- First gear of a robot wrist drive, on a small servo motor.
- Mates with a wheel of 48 teeth, module 1.25, 20 degrees, 8 mm wide, at 52.5 mm centres.
- Motor shaft: 16 mm, with a 5 mm key standing 10 mm from the axis, and an M5 centre thread. Datum is its free end; its shoulder lies at 36.5 mm.
- The wheel's teeth lie from 10.5 to 18.5 mm.
- On the wheel's axis two more gears turn: one of 70 mm tip diameter at 0.5 to 8.5 mm, and one of 55 mm at 20.5 to 28.5 mm. The 55 mm gear and the wheel slide in past the free end at assembly.
- 5000 rpm, both ways; 2 N m at worst, when the brake drops. Greased.
- Flanks must stay true. 300 a year.

The centre distance sets the teeth: 2 x 52.5 / 1.25 - 48 = 36. They are 10 mm wide, 1 mm past the wheel at each side, which still leaves 1 mm to the gears before and behind. The tip is 47.5 mm across, so the 55 mm gear slides past with 1.25 mm to spare. The teeth are chamfered by 0.8 mm on the free side to lead the wheel in.

The tooth force is only 2 / 0.0225 = 89 N. That lets me use 42CrMo4 tempered to about 30 HRC and hob the teeth last, from the ground bore. No quench follows to bend the flanks.

The rest is a 26 mm hub. It clears the 70 mm gear by 4.5 mm and keeps 2.4 mm at the keyway's corners. It runs from the shaft's shoulder to 0.5 mm beyond the free end, so a washer and screw in the centre thread clamp the pinion and not the shaft.

CAD program (build123d, mm):

```python
"""J5 pinion. The motor shaft's free end lies at z = 17.5, and z runs toward the motor."""

import math
from build123d import *

def polar(radius, angle):
    return radius * math.cos(math.radians(angle)), radius * math.sin(math.radians(angle))


Z = Vector(0, 0, 1)
DRIVE_MODULE = 1.25
PINION_TEETH = 36
WHEEL_W = 8
TOOTH_LEAD = 0.8
WHEEL_Z = {4: 18, 5: 28, 6: 38}
PINION_Z = {axis: (z - 1, z + WHEEL_W + 1) for axis, z in WHEEL_Z.items()}
DRIVE_PLATE_Z = 47.5
DRIVE_PLATE_T = 10
PLATE_SEAT = DRIVE_PLATE_Z + DRIVE_PLATE_T
SMALL_SHAFT = 16
SMALL_SHOULDER = 3.5
SMALL_KEY = 5
SMALL_KEYWAY = 10.3
PINION_HUB = 26
PINION_ENDS = (PINION_Z[4][0], PLATE_SEAT - SMALL_SHOULDER)


def tip_radius(module, teeth):
    return module * (teeth + 2) / 2


PINION_R = tip_radius(DRIVE_MODULE, PINION_TEETH)


def pinion_section(axis):
    (start, end), (front, back), bore, hub = PINION_ENDS, PINION_Z[axis], SMALL_SHAFT / 2, PINION_HUB / 2
    nose = [(hub, start, 0.5), (hub, front)] * (front > start)
    return [(bore, start, 0.3), *nose, (PINION_R, front, TOOTH_LEAD), (PINION_R, back), (hub, back), (hub, end, 0.5), (bore, end, 0.3)]


CUT = Mode.SUBTRACT


def chamfered(section):
    """The corner points of a half section, with its chamfers cut."""
    points = []
    for before, corner, after in zip(section[-1:] + section[:-1], section, section[1:] + section[:1]):
        if len(corner) == 2:
            points.append(corner)
            continue
        for other in (before, after):
            share = corner[2] / math.dist(corner[:2], other[:2])
            points.append(tuple(c + (o - c) * share for c, o in zip(corner[:2], other[:2])))
    return points


def outline(points, *circles):
    """A closed sketch; a third number rounds its corner. circles (x, y, diameter) are added to it."""
    area = sum(a[0] * b[1] - a[1] * b[0] for a, b in zip(points, points[1:] + points[:1]))
    with BuildSketch() as sketch:
        Polygon(*[p[:2] for p in (points if area > 0 else points[::-1])], align=None)
        for p in points:
            if len(p) > 2:
                fillet(sketch.vertices().sort_by_distance((p[0], p[1], 0))[0], p[2])
        for x, y, d in circles:
            with Locations((x, y)):
                Circle(d / 2)
    return sketch.sketch


def turn(section, plane=Plane.XY, mode=Mode.ADD):
    """Revolves a half section about the plane's normal."""
    revolve(plane.location * (Plane.XZ * outline(chamfered(section))), Axis(plane.origin, plane.z_dir), mode=mode)


def half_tooth(module, teeth, radius):
    """Half the angle that an involute tooth of 20 degrees fills at this radius, less its backlash."""
    pitch, pressure = module * teeth / 2, math.radians(20)
    roll = math.acos(min(pitch * math.cos(pressure) / radius, 1))
    return math.degrees((math.pi / 2 - BACKLASH) / teeth + math.tan(pressure) - pressure - math.tan(roll) + roll)


BACKLASH = 0.05  # of the module, off each tooth


def cut_teeth(module, teeth, z0, z1):
    """Cuts the gaps of a spur gear; a tooth stands on +x."""
    root, tip = module * (teeth - 2.5) / 2, tip_radius(module, teeth) + 0.2
    start = max(root, module * teeth / 2 * math.cos(math.radians(20)))
    radii = [start + (tip - start) * share for share in (0, 0.15, 0.4, 0.7, 1)]
    with BuildSketch() as gaps:
        with BuildLine():
            flanks = [[polar(r, way * (180 / teeth - half_tooth(module, teeth, r))) for r in radii] for way in (-1, 1)]
            feet = [polar(root, way * (180 / teeth - half_tooth(module, teeth, start))) for way in (-1, 1)]
            for flank, foot in zip(flanks, feet):
                Spline(*flank)
                if start > root:
                    Line(foot, flank[0])
            ThreePointArc(feet[0], (root, 0), feet[1])
            Line(flanks[0][-1], flanks[1][-1])
        make_face()
    gap = extrude(Pos(0, 0, z0) * gaps.sketch, z1 - z0, dir=Z, mode=Mode.PRIVATE)
    with PolarLocations(0, teeth, 180 / teeth):
        add(gap, mode=CUT)


def keyway(width, top, end):
    """DIN 6885, through a hub from z = 0; it looks along +x."""
    Box(top, width, end, align=(Align.MIN, Align.CENTER, Align.MIN), mode=CUT)


axis = 5

with BuildPart() as pinion:
    turn(pinion_section(axis))
    keyway(SMALL_KEY, SMALL_KEYWAY, PINION_ENDS[1])
    cut_teeth(DRIVE_MODULE, PINION_TEETH, *PINION_Z[axis])

result = pinion.part
```
